A patient's forearm is strapped to this support while a machine bends the fingers. Datum: the centre of the mounting plate below, x toward the hand.

The mounting plate is 64 x 54 mm, with 6.6 mm holes at x ±24, y ±19 for M4 studs pointing down; the skin side must stay smooth there. A palm rest, 32 mm across, stands at x 124 and is held by an M4 screw from below. Two straps, 45 mm wide, go over the forearm, one near the elbow end and one near the wrist. Beside the front half, a moving crank passes 66 mm from the centreline, and the fingers close round the palm rest, so leave the space beside it open.

The forearm weighs on it with 100 N, of which up to 50 N may bear on the palm rest. It is wiped with disinfectant. Quantity: 300 a year.

Smooth skin side, studs below: that suggests weldable sheet. I use 2 mm S355, laser-cut, folded and powder coated, with the studs welded underneath so that no hole shows.

The tray is 240 mm long. It is 104 mm wide under the forearm and narrows to 78 mm at the wrist. With the ears, the front half reaches 58 mm from the centreline, which leaves 8 mm to the crank.

Four ears, 58 mm long and bent up 45°, cradle the arm and stiffen the sheet. Each has a 49 x 5 mm slot, so a 45 mm strap passes with play.

Toward the palm the sheet tapers to a tongue 22 mm wide, which leaves the fingers room. With 50 N on the palm rest, the tongue's root, 21 mm away, sees 50 × 21/(22 × 2²/6) = 72 MPa. A 4.5 mm hole takes the palm rest's screw. The corners at both ends are rounded at 5 mm.

CAD program (build123d, mm):

```python
"""Tray."""

from build123d import *

CLEAR = {3: 3.4, 4: 4.5, 5: 5.5, 6: 6.6, 8: 9}  # ISO 273, medium
THIN = 2
TRAY_HEEL = -105
TRAY_STEP = (-2, 8)
TRAY_WIDE = 52
TRAY_NARROW = 39
TONGUE_X = 103
TONGUE_W = 22
DOME_X = 124
EARS, EAR_L, EAR_H, EAR_ANGLE, EAR_R = [(-54, TRAY_WIDE), (38, TRAY_NARROW)], 58, 23, 45, 5
STRAP_SLOT, STRAP_AT = (49, 5), 12


def tray_outline():
    half = [(TRAY_HEEL, TRAY_WIDE), (TRAY_STEP[0], TRAY_WIDE), (TRAY_STEP[1], TRAY_NARROW), (EARS[1][0] + EAR_L / 2, TRAY_NARROW), (TONGUE_X, TONGUE_W / 2), (DOME_X + TONGUE_W / 2, TONGUE_W / 2)]
    with BuildSketch() as sketch:
        Polygon(*[(x, -y) for x, y in half], *half[::-1], align=None)
        columns = sketch.vertices().group_by(Axis.X)
        fillet([*columns[0], *columns[1], *columns[-2], *columns[-1]], EAR_R)
        with Locations((DOME_X, 0)):
            Circle(CLEAR[4] / 2, mode=Mode.SUBTRACT)
    return sketch.sketch


def ear_outline():
    with BuildSketch() as sketch:
        Rectangle(EAR_L, EAR_H, align=(Align.CENTER, Align.MIN))
        fillet(sketch.vertices().group_by(Axis.Y)[-1], EAR_R)
        with Locations((0, STRAP_AT)):
            RectangleRounded(*STRAP_SLOT, 2, mode=Mode.SUBTRACT)
    return sketch.sketch


with BuildPart() as part:
    extrude(tray_outline(), THIN, (0, 0, 1))
    for x, y in EARS:
        for side in (0, 180):
            root = Pos(x, 0) * Rot(0, 0, side) * Pos(0, y)
            revolve(root * Face.make_rect(EAR_L, THIN, Plane.XZ).moved(Pos(0, 0, THIN / 2)), Axis((0, 0, 2 * THIN), (1, 0, 0)).located(root), EAR_ANGLE)
            extrude(root * Pos(0, 0, 2 * THIN) * Rot(EAR_ANGLE, 0, 0) * Pos(0, 0, -2 * THIN) * ear_outline(), THIN)

result = part.part
```
